A small 230 V motor switch hangs under an earthed steel plate, and this part lies between them so that the live tags can't reach the plate. With the datum on the line through the switch's two mounting holes, the M2 screws pass at (0, -2) and (0, 7.5) mm. The switch body covers x from -2.9 to 7.3 and y from -7.2 to 12.7, and its two tags stick out to x = -6.4 at y = -5.4 and 10.8, 1.6 mm below the switch's top face. A moving peg comes as near as x = 7.9; the part must resist fire and the switch's warmth, and 10,000 are needed a year.

With the switch straight on the plate, its tags would have 1.6 mm of air to earthed steel. A flat sheet between them blocks that path, provided it reaches well past the tags.

It is 1 mm polycarbonate of V0 fire grade, blanked in one stroke. The outline is 20 by 29 mm and set off centre: it runs 6.6 mm beyond the tags' ends and at least 6 mm beyond them along the switch. On the other side it stops at x = 7, which keeps 0.9 mm from the peg.

Two 2.3 mm holes let the M2 screws through, so the switch's own screws hold the sheet and it needs no fixing of its own. The corners are rounded to 2 mm.

The model, in FreeCAD:

```python
"""Switch separator."""

import FreeCAD as App
import Part
from FreeCAD import Vector

SWITCH_HOLES = [(0, -2), (0, 7.5)]
SEPARATOR_T = 1

# insulates the motor switch and its tags from the base plate
plate = Part.makeBox(20, 29, SEPARATOR_T, Vector(-3 - 20 / 2, 2.75 - 29 / 2, 0))
corners = [e for e in plate.Edges if abs(e.tangentAt(e.FirstParameter).z) > 0.99]
plate = plate.makeFillet(2, corners)

holes = [Part.makeCylinder(2.3 / 2, SEPARATOR_T, Vector(x, y, 0)) for x, y in SWITCH_HOLES]
result = plate.cut(holes)

Part.show(result)
```
